Three poles of a 240 V, 30 A fused switch share one insulating base in an earthed box; 3,000 a year.

Datum: x from the middle pole, z along the poles from the unit's lower end, height from the contact face.

- Poles: x 0, ±38.
- Copper links, 2 mm thick, lie on the face. Contact screws at z 79 (lug), 101.5 and 132.5 (fuse clips), 185 and 216 (jaws), 242 (lead). Nuts, heads or washers behind them, up to 9 mm across, must not clamp plastic.
- M4 link studs point backward at z 90.25, 143.75, 173.75, 230.75.
- Lugs, clips and jaws, up to 13.4 wide, must not turn.
- Rotor: 25 mm diameter, axis z 159, height 16. Its 2 mm blades swing forward.
- Arc-chute walls: 1.5 × 26 mm, 11.75 either side of each pole, centred z 219.
- Supports: M4 at x ±65, z 104/214.
- Fingers must grip the 14.3 mm fuses, axis height 19.
- Arcs must stay within their pole.

The base must insulate, resist arcs and stay stiff beside warm fuses. Glass-filled polyester BMC does this, and compression moulding forms the ribs and holes together with 1° of draft and no undercuts.

The floor is 4 mm thick, 142 × 195 mm. Barriers 28 mm high separate the poles and rise above the jaws. They are cut down to 3 mm at the rotor and to 10 mm beside the fuses, where fingers need room.

A cross wall between the rotor and the line jaws has 7 mm mouths. They pass the 2 mm blades and hold back some of the arc's gas, but only up to the wall's top at 28 mm. The arc follows the blades above that, and its gas can pass over the wall. The chute walls part the poles up to 47 mm, but toward the rotor the barriers end at 28 mm, and at the rotor at 3 mm, so the gas can reach the next pole. It is therefore not shown that arcs stay within their pole. Breaking tests at 240 V and overload current must settle this before the mould is cut. If an arc crosses, the cross wall and the barriers between it and the rotor must rise to 47 mm too, and the tests be repeated.

Pairs of ribs, 13.6 mm apart, stop the 13.4 mm jaws and the other contacts from turning as they are tightened.

Every contact screw has a 10 mm hole through the floor. Its nut or head bears on copper, so the joint stays tight if the plastic creeps. Only the link studs and the support screws clamp plastic, through 4.5 mm holes.

The model, in CadQuery:

```python
"""Switch base. X is the brief's x, Y is its z, and Z is its height from the contact face."""

import cadquery as cq


def both(*points):
    """A right half, completed by its mirror image."""
    return [(-x, y) for x, y in reversed(points)] + list(points)


SHEET = 1.5
FLOOR = 4
DRAFT = 1
M4_HOLE = 4.5
ROTOR = (110, 159)
POLE = 38
BASE_X = 71
BASE_Z = (57, 252)
CLIP_W = 12
POLES = (POLE, 0, -POLE)
LUG_Z, LOW_CLIP, HIGH_CLIP, LOAD_JAW, LINE_JAW, TERMINAL = 79, 101.5, 132.5, 185, 216, 242
RIB = 2.5
RIB_GAP = 13.6
RIB_H = 6
BARRIER = 28
POCKET = 10
CHUTE_W = 22
CHUTE_L = 26
CHUTE_Z = 219
MOUTH = 7
FRAME_TAB = (65, 55)
BASE_SCREWS = [(i * FRAME_TAB[0], ROTOR[1] + k * FRAME_TAB[1]) for i in (1, -1) for k in (1, -1)]
LINK_L = LOW_CLIP - LUG_Z
LINK_STUD = LINK_L / 2
NUT_ROWS = LUG_Z, LOW_CLIP, HIGH_CLIP, TERMINAL
STUD_ROWS = LUG_Z + LINK_STUD, HIGH_CLIP + LINK_STUD, LOAD_JAW - LINK_STUD, TERMINAL - LINK_STUD


def cored(d, z, depth, *points):
    """Moulded holes, opening upward from z."""
    return (
        cq.Workplane("XY", origin=(0, 0, z))
        .pushPoints(points)
        .circle(d / 2)
        .extrude(depth, taper=-DRAFT)
    )


length, middle = BASE_Z[1] - BASE_Z[0], sum(BASE_Z) / 2
base = (
    cq.Workplane("XY", origin=(0, middle, -FLOOR))
    .placeSketch(cq.Sketch().rect(2 * BASE_X, length).vertices().fillet(4))
    .extrude(FLOOR, taper=DRAFT)
)

# barriers between the poles
barriers = (
    cq.Workplane("XY", origin=(0, middle, 0))
    .rarray(POLE, 1, 4, 1)
    .rect(3.5, length - 4)
    .extrude(BARRIER, taper=DRAFT)
)
base = base.union(barriers)

# a wall before the line jaws lets only the blades in
end_w = (POLE - MOUTH) / 2
end_x = 1.5 * POLE - end_w / 2
wall = (
    cq.Workplane("XY", origin=(0, CHUTE_Z - CHUTE_L / 2 - 2, 0))
    .pushPoints([(-POLE / 2, 0), (POLE / 2, 0)])
    .rect(POLE - MOUTH, 3)
    .pushPoints([(-end_x, 0), (end_x, 0)])
    .rect(end_w, 3)
    .extrude(BARRIER, taper=DRAFT)
)
base = base.union(wall)

# ribs keep lugs, clips and jaws from turning
ribs = (
    cq.Workplane("XY")
    .pushPoints([
        (x + i * (RIB_GAP + RIB) / 2, z)
        for x in POLES
        for z in (LUG_Z, LOW_CLIP, HIGH_CLIP, LOAD_JAW, LINE_JAW)
        for i in (-1, 1)
    ])
    .rect(RIB, CLIP_W)
    .extrude(RIB_H, taper=DRAFT)
)
base = base.union(ribs)

# room for the rotor, at the line terminals, and for fingers beside the fuses
for z, floor, half in (ROTOR[1], 3, 13), (BASE_Z[1], 14, 18), ((LOW_CLIP + HIGH_CLIP) / 2, 10, 8):
    room = (
        cq.Workplane("YZ", origin=(0, z, 0))
        .polyline(both((half, floor), (half + 3, BARRIER + 1)))
        .close()
        .extrude(BASE_X, both=True)
    )
    base = base.cut(room)

chutes = (
    cq.Workplane("XY", origin=(0, 0, -FLOOR))
    .pushPoints([(x + i * (CHUTE_W + SHEET) / 2, CHUTE_Z) for x in POLES for i in (-1, 1)])
    .rect(SHEET + 0.3, CHUTE_L + 0.3)
    .extrude(FLOOR, taper=-DRAFT)
)
base = base.cut(chutes)

base = base.cut(cored(M4_HOLE, -FLOOR, FLOOR, *BASE_SCREWS, *[(x, z) for x in POLES for z in STUD_ROWS]))
# Nuts and screw heads of the current joints bear on the links, clear of the plastic
base = base.cut(cored(POCKET, -FLOOR, FLOOR, *[(x, z) for x in POLES for z in (*NUT_ROWS, LOAD_JAW, LINE_JAW)]))

result = base
```
